Two fixed gear pins in a small servo each need a firm foot in a deck of glass-filled nylon, and this part provides it. The pin is hardened steel, Ø2 h6, and must neither turn nor rock. The deck offers round bosses, the smaller 5.8 mm across, with room for a seat 1.1 mm deep; the seat's diameter will be cored to suit you. A steel gear turns on the pin just above. Its end face, Ø3.03 mm, must run on your part; in one of the two places a wide wheel lies flush round that face, and it must not touch the nylon. The pin's upper end is held in the roof of the case. At stall the pin pushes sideways on your part with up to 65 N. The gears are greased. We need 40,000 a year, two in each servo.

The nylon would creep under a 2 mm pin, so a wider metal sleeve spreads the load. Free-cutting brass C360 turns fast from bar and runs well against a greased steel face.

At 3.6 mm outside, the sleeve leaves 1.1 mm of nylon round it in the smaller boss and puts roughly 20 MPa on the seat. The pin's own pressure is 65 N over about 2 x 0.95 mm, or 34 MPa, which brass bears easily.

Length is 1.2 mm, so the top stands 0.1 mm above the boss and takes the gear's thrust. The flat top is 3.4 mm across inside its chamfer, wider than the gear's end face.

The bore is reamed to 1.98 to 1.99 mm, so that the pin is pressed in with 0.004 to 0.02 mm of interference. A 2 mm bore, reamed to H7, would leave an h6 pin 0 to 0.016 mm of play, in which the pin could turn and rock. The outside is knurled so that its crests bite into the nylon. Both outside edges are chamfered 0.1 mm. The bore is chamfered only at the top, where the pin enters.

CAD program (CadQuery, mm):

```python
"""Bush."""

import cadquery as cq

BREAK = 0.1
PIN_D = 2
PIN_PRESS = 0.015  # the bore is reamed to 1.98 to 1.99, so that it grips an h6 pin
BUSH_D = 3.6
BUSH_L = 1.2

bush = (
    cq.Workplane("XY")
    .circle(BUSH_D / 2)
    .extrude(BUSH_L)
    .edges("%CIRCLE")
    .chamfer(BREAK)
    .faces(">Z")
    .workplane()
    .hole(PIN_D - PIN_PRESS)
    .faces(">Z")
    .edges(cq.selectors.RadiusNthSelector(0))
    .chamfer(BREAK)
)

result = bush
```
